- First gear of a robot's swing axis, on a 5 kW servomotor.
- Datum: the motor's flange, measured along its shaft.
- Shaft: 35 across, ends at 79, shoulder at 5, key 10 x 8 x 56 with 3.3 in the hub.
- A clamp cap with a 44 flange and a 34.9 x 20 spigot seats at 116.
- Mating wheel: module 2.5, 96 teeth, 20°, teeth from 89 to 111, axes 150 apart.
- Support: ball bearing 50 x 72 x 12, from 68 to 80, in the housing.
- Motor, pinion and bearing go in together through that 72 bore.
- Peak 71 N m, reversing, up to 4,500 rpm, in grease.
- Yearly need: 500.

The axes' distance and the wheel leave 24 teeth on a 60 mm pitch circle. At peak torque the tooth force is 71 / 0.030 = 2,370 N. It reverses all day, so I take 16MnCr5, hobbed and case-hardened.

The teeth stand beyond the shaft's tip. The bearing therefore sits right beside them, which cuts the overhang from 100 mm at the flange to 26 mm. Its seat is ground to 50.01 mm for a light press fit. The hub in front is 49 mm, so the bearing slides on freely up to a 53.5 mm shoulder. That shoulder lies just under the teeth's root circle of 53.75 mm, so the hob runs out over it.

The teeth are 26 mm wide and overlap the wheel by 2 mm at each end. Their tips measure 65 mm and pass the 72 mm bore. The keyway is broached right through and leaves about 5.5 mm under the root.

The part in build123d (millimetres):

```python
"""Swing pinion."""

import math
from typing import NamedTuple
from build123d import *

class Screws(NamedTuple):
    """A set of socket screws. Its joint face is z = 0, and the heads lie toward +z."""

    points: tuple
    m: int
    length: float
    grip: float
    sink: float = 0  # depth of the counterbore
    through: float = 0  # thickness of a wall that is tapped right through

    @property
    def thread(self):
        return self.through + 2 * PITCH[self.m] if self.through else self.length - self.grip + max(2, math.ceil(1.5 * PITCH[self.m]))


class Motor(NamedTuple):
    """A servomotor. Its flange seats on z = 0, its shaft points to +z, and its sockets stand at +x."""

    name: str
    kg: float
    square: float
    pilot: float
    pilot_length: float
    ends: tuple  # of stator, brake and encoder
    brake: float
    encoder: float
    shaft: float
    shaft_length: float
    key: tuple
    tip_thread: int
    screws: Screws
    power_socket: tuple


def polar(radius, angle, centre=(0, 0)):
    return centre[0] + radius * math.cos(math.radians(angle)), centre[1] + radius * math.sin(math.radians(angle))


def circle_of(diameter, count, start=0):
    return tuple(polar(diameter / 2, start + 360 * k / count) for k in range(count))


def mirrored(points):
    return tuple((x, -y) for x, y in points)


def up(z, x=0, y=0):
    return Pos(x, y, z)


def near(y, x=0, z=0):
    """A face that looks to -y, with x and z as its own x and y."""
    return Pos(x, y, z) * Rot(90, 0, 0)


def spin(angle):
    return Rot(0, 0, angle)


PITCH = {3: 0.5, 4: 0.7, 5: 0.8, 6: 1, 8: 1.25, 10: 1.5, 12: 1.75, 16: 2, 20: 2.5}
FIT = 0.04  # off the diameter of every pilot and sliding seat
NIP = 0.01  # interference of a pressed ring. A ball bearing's inner ring is pressed on a k5 seat, and its outer ring slides in an H7 bore
BACKLASH = 0.07  # off the teeth of each gear
MAIN_KEY, WRIST_KEY = (10, 8, 56, 5, 3.3), (6, 6, 36, 3.5, 2.8)
B6910 = (50, 72, 12, 60.9, 61)
HK3512 = (35, 42, 12)
LARGE_SOCKET = (40, 1.5)
SMALL_SOCKET = (23, 1)
MAIN_MOTOR = Motor("AC servo motor 400 V 5 kW at 3000 rpm, 28.4 N m at stall, 4500 rpm at most, with 24 V brake and absolute encoder", 24,
                   180, 114.3, 3, (165, 215, 260), 156, 124, 35, 79, MAIN_KEY, 10, Screws(circle_of(200, 4, 45), 12, 35, 18), LARGE_SOCKET)
WRIST_MOTOR = Motor("AC servo motor 400 V 2.3 kW at 3000 rpm, 11.5 N m at stall, 4500 rpm at most, with 24 V brake and absolute encoder", 11,
                    130, 110, 6, (125, 166, 205), 116, 92, 22, 55, WRIST_KEY, 6, Screws(circle_of(145, 4, 45), 8, 25, 12), SMALL_SOCKET)
SWING_MODULE, SWING_TEETH = 2.5, (24, 96)
PINION_BEARING = 68  # from the swing motor's flange to the bearing beside its pinion's teeth
WRIST_MODULE, ROLL_TEETH, WRIST_TEETH = 2, (21, 64), (30, 55)
ROLL_BEARING = 99  # from the roll motor's flange to the needle bearing on its pinion's nose
SPLINE_MODULE = 0.6
SWING_PINION, ROLL_PINION, BEND_PINION, TWIST_PINION = (87, 113, 116), (75, 95, ROLL_BEARING + HK3512[2]), (51, 71, 72), (30, 47, 72)


def outline(points):
    """A closed outline through points (x, y) or (x, y, corner radius)."""
    with BuildSketch() as sketch:
        Polygon(*[p[:2] for p in points], align=None)
        for x, y, *radius in points:
            if any(radius):
                fillet(sketch.vertices().sort_by_distance((x, y, 0))[0], radius[0])
    return sketch.sketch


def turned(section, place=Pos(), mode=Mode.ADD):
    """Revolves a half section of points (radius, z) about the z of place."""
    revolve(place * near(0) * outline(section), Axis(place), mode=mode)


def hub_keyway(key, bore):
    Box(bore / 2 + key[4], key[0], 400, align=(Align.MIN, Align.CENTER, Align.CENTER), mode=Mode.SUBTRACT)


def half_gap(module, teeth, radius, backlash=BACKLASH):
    """Half the angle between two 20 degree involute teeth at a radius."""
    pitch, pressure = module * teeth / 2, math.radians(20)
    roll, gap = math.acos(min(pitch * math.cos(pressure) / radius, 1)), module * math.pi / 2 + backlash
    return math.degrees(gap / 2 / pitch - math.tan(pressure) + pressure + math.tan(roll) - roll)


def tooth_gap(module, teeth, backlash=BACKLASH, addendum=1.1):
    """The gap along +x, from the root, foot, middle and tip of one flank."""
    pitch = module * teeth / 2
    radii = pitch - 1.25 * module, max(0.945 * pitch, pitch - module), pitch + 0.1 * module, pitch + addendum * module
    left = [polar(r, half_gap(module, teeth, r, backlash)) for r in radii]
    right = mirrored(left)
    with BuildSketch() as gap:
        with BuildLine():
            ThreePointArc(*left[1:])
            Polyline(left[3], (left[3][0] + left[3][1], 0), right[3])
            ThreePointArc(*right[1:])
            Polyline(right[1], right[0], left[0], left[1])
        make_face()
    return gap.sketch


def spline_teeth(d):
    return round(d / SPLINE_MODULE) - 2


def spline_gaps(d, play):
    teeth = spline_teeth(d)
    gap = tooth_gap(SPLINE_MODULE, teeth, play, 1.3).face()
    return [spin((k + 0.5) * 360 / teeth) * gap for k in range(teeth)]


def hub_spline(d):
    with BuildSketch() as broach:
        Circle(d / 2 + SPLINE_MODULE / 4)
        add(spline_gaps(d, 0), mode=Mode.SUBTRACT)
    extrude(broach.sketch, 300, dir=(0, 0, 1), mode=Mode.SUBTRACT)


def spur_teeth(module, teeth, z0, z1):
    """Cuts the gaps, and leaves a tooth over the keyway at +x."""
    gap = tooth_gap(module, teeth).face()
    extrude([up(z0) * spin((k + 0.5) * 360 / teeth) * gap for k in range(teeth)], z1 - z0, dir=(0, 0, 1), mode=Mode.SUBTRACT)


def stepped(*steps, edge=0.5):
    """One side of a half section, from a start z and (diameter, to z) steps, with a chamfer at each end."""
    z, points = steps[0], []
    for d, end in steps[1:]:
        points += [(d / 2, z), (d / 2, end)]
        z = end
    (r0, z0), (r1, z1), c = points[0], points[-1], abs(edge)
    return [(r0 - edge, z0), (r0, z0 + c), *points[1:-1], (r1, z1 - c), (r1 - edge, z1)]


def bored(*steps, edge=0.5):
    return stepped(*steps, edge=-edge)


def round_piece(outside, inside=None):
    turned(outside + (inside[::-1] if inside else [(0, outside[-1][1]), (0, outside[0][1])]))


def pinion_blank(motor, module, teeth, span, steps=(), nose=0):
    start, hub = motor.pilot_length + 2, motor.shaft + 14
    return stepped(start, *(steps or [(hub, span[0])]), (module * (teeth + 2), span[1]), (nose or hub, span[2])), bored(start, (motor.shaft, span[2]))


ROLL_NOSE = HK3512[0] - FIT  # the needles run on it
PINION_SEAT = (49, PINION_BEARING), (B6910[0] + NIP, PINION_BEARING + B6910[2]), (53.5, SWING_PINION[0])
PINIONS = {"swing": (MAIN_MOTOR, SWING_MODULE, SWING_TEETH[0], SWING_PINION, PINION_SEAT), "roll": (WRIST_MOTOR, WRIST_MODULE, ROLL_TEETH[0], ROLL_PINION, (), ROLL_NOSE),
           "bend": (WRIST_MOTOR, WRIST_MODULE, WRIST_TEETH[0], BEND_PINION), "twist": (WRIST_MOTOR, WRIST_MODULE, WRIST_TEETH[0], TWIST_PINION)}


def spur_gear(blank, module, teeth, key=None, bore=0, spline=0):  # hobbed and hardened; the flanks are not ground
    with BuildPart() as gear:
        round_piece(*blank)
        face = [z for r, z in blank[0] if r > module * teeth / 2]
        spur_teeth(module, teeth, min(face) - 1, max(face) + 1)
        if key:
            hub_keyway(key, bore)
        if spline:
            hub_spline(spline)
    return gear.part


def pinion(motor, module, teeth, *shape):
    return spur_gear(pinion_blank(motor, module, teeth, *shape), module, teeth, motor.key, motor.shaft)


result = pinion(*PINIONS['swing'])
```
